This is the floor under six plug-in modules in one tier of a heater controller. Zero is the cabinet's centreline, its front, and the part's underside; sizes in mm.

Side wall flanges carry it from x = ±144 outward, joined at x = ±153, y = 88 and 240. Bolt heads, 8.5 across, stand on them at x = ±153, y = 66.

Modules sit at 50.8 pitch, symmetrically. From each one's middle:
- front stops at y = 38, held by an M3 screw at x = -5, z = 7
- card guide hooks, with a grip of 1.5, need 6.4 x 4 openings at x = 11.3, y = 67 and 243
- air must rise to the fins at x = -22.5 to 5.5, y = 48 to 99, and to the fuses at y = 204 to 234.

A circuit board at y = 269.5 is held at x = -90.3, 11.3 and 112.9, z = 11. Plugging in puts 30 N on these points together. We make 1,000 a year.

Everything here hangs on hole positions in one plane and two upright faces, which suits a laser-cut 1.5 mm sheet with two bent lips. Galvanised steel needs no paint inside the cabinet, and 1.5 mm is what the guide hooks grip.

The 12 mm front lip is the modules' stop and holds six pressed-in M3 nuts, so one screw frees a module. The 17.5 mm rear lip takes three pressed-in standoffs for the circuit board. If one of them took all 30 N, 9.5 mm above the plate, a 20 mm strip of lip would see 285 N mm / 7.5 mm3 = 38 N/mm2, far below yield.

The plate is 320 mm wide only from y = 76 to 252, where it is riveted to the flanges. In front of that it narrows to 294 mm and passes the bolt heads with 1.7 mm to spare.

Windows of 28 x 54 mm lie under the fins, and three 6 mm slots under each module's fuses. The leftmost openings are cut to 20.5 mm, because the wall's flange would cover most of the rest.

The model, in CadQuery:

```python
"""Lower guide plate."""

import cadquery as cq

WIDTH = 328
HALF = WIDTH / 2
SHEET, PLATE = 1.5, 2  # the two gauges; each is bent with an inside radius of its thickness
CLINCH_HOLE = {3: 4.2, 4: 5.4, 5: 6.4, 6: 8.7}
STANDOFF_H = 8
RIVET_HOLE = 4.2
TIER_H = 155
BAND_H = 10
PANEL_H = TIER_H - BAND_H
MID_Z = PANEL_H / 2
FLANGE = 20
BOLT_X = 153
PLATE_RIVET_Y = (88, 240)
SLOTS, SLOT_PITCH = 6, 50.8
SLOT_X = [(k - (SLOTS - 1) / 2) * SLOT_PITCH for k in range(SLOTS)]
FRONT_Y = 38
LOCK_X = -5
LOCK_Z = 8.5
CARD_X = 10.5
CARD_Y = 4
CARD_L = 220
CARD_T = 1.6
CARD_MID = CARD_X + CARD_T / 2
SINK_T = 5
FIN_H = 28
GUIDE_Y = 155
GUIDE_L = 180
END_PLAY = 0.5
HOOK_HOLE = (6.4, 4)
CAGE_W, CAGE_NECK_W, CAGE_WING_Y = 320, 294, (76, 252)
AIR_X, FIN_WINDOW_Y = (CARD_X - SINK_T - FIN_H, CARD_X - SINK_T), (47, 101)  # in line with the fins
FUSE_SLOTS_Y = ((204, 210), (216, 222), (228, 234))
FRONT_LIP, REAR_LIP = 12, 17.5
SOCKET_H = 15.5
SOCKET_DEPTH = 8.5
BUS_Y = FRONT_Y + CARD_Y + CARD_L + END_PLAY + SOCKET_H - SOCKET_DEPTH
GAP_X = [x + CARD_MID - SLOT_PITCH / 2 for x in SLOT_X]  # the free strip to the left of each socket
CAGE_REAR_Y = BUS_Y - STANDOFF_H + SHEET
BUS_SCREW_X, BUS_SCREW_Z = GAP_X[1::2], 60  # one column between each pair of sockets


def air_window(x, front, rear):
    """An opening in the slot at x. The leftmost ones stop short of the side panel's flange."""
    left, right = max(x + AIR_X[0], FLANGE + PLATE - HALF), x + AIR_X[1]
    return (
        cq.Workplane("XY", origin=(left, front, 0))
        .box(right - left, rear - front, SHEET, centered=False)
        .edges("|Z")
        .fillet(2)
    )


nuts = True

hook_pitch = GUIDE_L - HOOK_HOLE[1]

# the sheet with its front and rear lips
plate = (
    cq.Workplane("YZ")
    .polyline([
        (FRONT_Y, FRONT_LIP),
        (FRONT_Y, 0),
        (CAGE_REAR_Y, 0),
        (CAGE_REAR_Y, REAR_LIP),
        (CAGE_REAR_Y - SHEET, REAR_LIP),
        (CAGE_REAR_Y - SHEET, SHEET),
        (FRONT_Y + SHEET, SHEET),
        (FRONT_Y + SHEET, FRONT_LIP),
    ])
    .close()
    .extrude(CAGE_NECK_W / 2, both=True)
)
# inside of the bends, then outside
plate = (
    plate.edges("|X")
    .edges(cq.selectors.BoxSelector((-1, FRONT_Y, SHEET / 2), (1, CAGE_REAR_Y, 2 * SHEET)))
    .fillet(SHEET)
)
plate = plate.edges("|X").edges("<Z").fillet(2 * SHEET)

wings = (
    cq.Workplane("XY", origin=(0, sum(CAGE_WING_Y) / 2, 0))
    .box(CAGE_W, CAGE_WING_Y[1] - CAGE_WING_Y[0], SHEET, centered=(True, True, False))
    .edges("|Z")
    .fillet(2)
)
plate = plate.union(wings)

for x in SLOT_X:
    for front, rear in (FIN_WINDOW_Y, *FUSE_SLOTS_Y):
        plate = plate.cut(air_window(x, front, rear))

hooks = (
    cq.Workplane("XY")
    .pushPoints([(x + CARD_MID, GUIDE_Y + s * hook_pitch / 2) for x in SLOT_X for s in (-1, 1)])
    .rect(*HOOK_HOLE)
    .extrude(SHEET)
)
rivets = (
    cq.Workplane("XY")
    .pushPoints([(x, y) for x in (-BOLT_X, BOLT_X) for y in PLATE_RIVET_Y])
    .circle(RIVET_HOLE / 2)
    .extrude(SHEET)
)
bus_screws = (
    cq.Workplane("XZ", origin=(0, CAGE_REAR_Y, 0))
    .pushPoints([(x, MID_Z - BUS_SCREW_Z - SHEET) for x in BUS_SCREW_X])
    .circle(CLINCH_HOLE[3] / 2)
    .extrude(SHEET)
)
plate = plate.cut(hooks).cut(rivets).cut(bus_screws)

if nuts:
    lock_nuts = (
        cq.Workplane("XZ", origin=(0, FRONT_Y, 0))
        .pushPoints([(x + LOCK_X, LOCK_Z - SHEET) for x in SLOT_X])
        .circle(CLINCH_HOLE[3] / 2)
        .extrude(-SHEET)
    )
    plate = plate.cut(lock_nuts)

result = plate
```
